Positions are (back, up) in mm from the winding axis; depth is from the partition's gear-side face.
- Housing half that carries one end of every arbor in a small spring motor.
- Arbors: a 3.8 journal at (0, 0); a 1.5 steel axle at (7.2, −5.5); 1.4 pivots at (7.9, 0.9), (13.4, −5.5) and (16.7, −0.8). They stand in this half alone during assembly.
- The train needs 13.2 of depth; pivots reach 15.65. The gear on the axle is 9 across.
- Behind the partition (1.2 thick) the other half has sockets, 1.52 across and 4.1 deep, at (−5.1, −7), (21.7, −7) and (21.7, 5.1). Its two snap loops run 0.4 off the end walls at (−7.4, −1.5) and (24, 0); their bars start at depth 6.15.
- The drum's floor is at −9.3, with a window below the axle; its ceiling is at 7.5.
- The axle carries a wheel outside; 50 N hand load, 850 mm falls.
- 50,000 a year.

All five arbors must keep their centres, so one moulded ABS cup holds a bearing for each and one core forms them. The walls are 1.1 mm thick. Bosses outside add 1.5 mm, which makes each bearing 2.6 mm long, enough for an arbor to stand upright while the case is open.

The moulded pivots have 0.1 mm of play and the steel axle 0.15. The outline follows the drum's floor and ceiling, with a belly of 6 mm radius that hangs through the window and clears the axle's gear by 0.3 mm.

Three pins, 1.6 mm across, rise from corner posts and reach 4.7 mm past the rim. They guide the partition first, then press into the sockets with 0.08 mm of interference. A ledge on each end wall stands 1 mm out and ends at depth 6, so the loops catch behind it with 0.15 mm to spare. The case closes without screws.

CAD program (CadQuery, mm):

```python
"""Gear case. x runs back from the winding axis and y up from the ground, so that axis lies at (0, 13); z is the depth from the partition."""

import math
import cadquery as cq


def sin(degrees):
    return math.sin(math.radians(degrees))


def cos(degrees):
    return math.cos(math.radians(degrees))


def polar(radius, degrees, centre=(0, 0)):
    return (centre[0] + radius * cos(degrees), centre[1] + radius * sin(degrees))


def reached(a, from_a, b, from_b):
    """The way from a to the point at those distances from a and b, left of the line between them."""
    span = math.dist(a, b)
    return math.degrees(math.atan2(b[1] - a[1], b[0] - a[0]) + math.acos((from_a ** 2 + span ** 2 - from_b ** 2) / (2 * from_a * span)))


DRUM_TOP = 22
UNDERSIDE = 2.5  # ground clearance
DRAFT = 0.6
FIT = 0.1
SHELL_WALL = 1.5
PLATE_T = 1.2
CEILING = DRUM_TOP - SHELL_WALL
FLOOR = UNDERSIDE + PLATE_T
KNOB_Z = 13
SLOT_DRAFT = 3
CASE_WALL = 1.1
GEAR_ROOM = 13.2
PARTITION_T = 1.2
GEAR_FACE = GEAR_ROOM + CASE_WALL
MOTOR_TOP, MOTOR_BACK, CORNER_R, NOSE_R, BELLY_R = CEILING - FIT, 24, 2.3, 5, 6
MOTOR_FRONT = KNOB_Z - MOTOR_TOP
POST_D = 3.7
CASE_PIN_D = 1.6
CASE_PIN_L = 3.5
CASE_PINS = [(MOTOR_FRONT + CORNER_R, FLOOR + CORNER_R), (MOTOR_BACK - CORNER_R, FLOOR + CORNER_R), (MOTOR_BACK - CORNER_R, MOTOR_TOP - CORNER_R)]
SNAPS = [(MOTOR_FRONT, 11.5), (MOTOR_BACK, KNOB_Z)]  # a loop on the spring case catches a ledge on the gear case
LEDGE_W = 2
LEDGE_L = 6
CATCH = 0.6
LOOP_OFF = 0.4
BEARING_H, BEARING_WALL = 1.5, 1.2  # bosses outside the case
PLAY, PIVOT_PLAY = 0.15, 0.1  # on the diameter of the steel axle and of a moulded pivot
LEAD = 0.3
PIVOT_D = 1.4
FIRST_MODULE = 0.5
MODULE = 0.4
FIRST_TEETH, MIDDLE_TEETH, AXLE_TEETH, PINION_TEETH = 22, 22, 21, 10
FIRST_GAP = FIRST_MODULE * (FIRST_TEETH + PINION_TEETH) / 2 - FIT / 2  # set close: the teeth's thrust takes up the play of three bearings outward
MIDDLE_GAP, ESCAPE_GAP = (MODULE * (teeth + PINION_TEETH) / 2 for teeth in (MIDDLE_TEETH, AXLE_TEETH))
TYRE_D, AXLE_Y, PALLET_GAP, PALLET_WAY = 15, 7.2, 5.7, 55
WIND_AT, AXLE_AT = (0, KNOB_Z), (AXLE_Y, TYRE_D / 2)
FIRST_WAY = reached(WIND_AT, FIRST_GAP, AXLE_AT, MIDDLE_GAP)
MIDDLE_AT = polar(FIRST_GAP, FIRST_WAY, WIND_AT)
ESCAPE_AT = polar(ESCAPE_GAP, 0, AXLE_AT)
PALLET_AT = polar(PALLET_GAP, PALLET_WAY, ESCAPE_AT)
JOURNAL_D = 3.8
AXLE_D = 1.5
CASE_BEARINGS = [(WIND_AT, JOURNAL_D + PIVOT_PLAY), (AXLE_AT, AXLE_D + PLAY), *[(at, PIVOT_D + PIVOT_PLAY) for at in (MIDDLE_AT, ESCAPE_AT, PALLET_AT)]]


def case_outline(inset=0):
    """The motor's side view: rounded over the spring, with a belly under the axle's gear and the escape wheel."""
    front, back = MOTOR_FRONT + inset, MOTOR_BACK - inset
    floor, top = FLOOR + inset, MOTOR_TOP - inset
    corner, nose, belly = CORNER_R - inset, NOSE_R - inset, BELLY_R - inset
    lean = math.degrees(math.acos((AXLE_AT[1] - floor) / belly))  # from the belly's lowest point up to the floor
    return (
        cq.Workplane("XY")
        .moveTo(*polar(belly, 270 - lean, AXLE_AT))
        .threePointArc(polar(belly, 270 - lean / 2, AXLE_AT), polar(belly, 270, AXLE_AT))
        .lineTo(*polar(belly, 270, ESCAPE_AT))
        .threePointArc(polar(belly, 270 + lean / 2, ESCAPE_AT), polar(belly, 270 + lean, ESCAPE_AT))
        .lineTo(back - corner, floor)
        .tangentArcPoint((back, floor + corner), relative=False)
        .lineTo(back, top - corner)
        .tangentArcPoint((back - corner, top), relative=False)
        .lineTo(front + nose, top)
        .tangentArcPoint((front, top - nose), relative=False)
        .lineTo(front, floor + corner)
        .tangentArcPoint((front + corner, floor), relative=False)
        .close()
    )


def bore(d, mouth, depth):
    """A bore with a lead-in at its mouth; a negative depth runs toward -z."""
    return (
        cq.Workplane("XZ")
        .polyline([(0, mouth), (d / 2 + LEAD / 2, mouth), (d / 2, mouth + math.copysign(LEAD, depth)), (d / 2, mouth + depth), (0, mouth + depth)])
        .close()
        .revolve(360, (0, 0, 0), (0, 1, 0))
    )


def case_cup(room):
    """A half of the case, open at z = 0, with a post in three corners."""
    posts = cq.Workplane("XY").pushPoints(CASE_PINS).circle(POST_D / 2).extrude(room, taper=-DRAFT)
    return (
        case_outline()
        .extrude(room + CASE_WALL, taper=DRAFT)
        .cut(case_outline(CASE_WALL).extrude(room, taper=DRAFT))
        .faces(">Z[-2]")
        .edges()
        .fillet(LEAD)
        .union(posts)
    )


# the pins that lead the partition on to the pivots, and close the case
pins = (
    cq.Workplane("XY")
    .pushPoints(CASE_PINS)
    .circle(CASE_PIN_D / 2)
    .extrude(-PARTITION_T - CASE_PIN_L)
    .faces("<Z")
    .edges()
    .chamfer(LEAD)
)

# ledges
ledges = (
    cq.Workplane("XY")
    .pushPoints(SNAPS)
    .rect(2 * (LOOP_OFF + CATCH), LEDGE_W)
    .extrude(LEDGE_L, taper=DRAFT)
)

case = case_cup(GEAR_ROOM).union(pins).union(ledges)
for at, d in CASE_BEARINGS:
    boss = (
        cq.Workplane("XY", origin=(*at, GEAR_FACE))
        .circle(d / 2 + BEARING_WALL)
        .extrude(BEARING_H, taper=SLOT_DRAFT)
    )
    case = case.union(boss).cut(bore(d, GEAR_ROOM, CASE_WALL + BEARING_H).translate((*at, 0)))

result = case
```
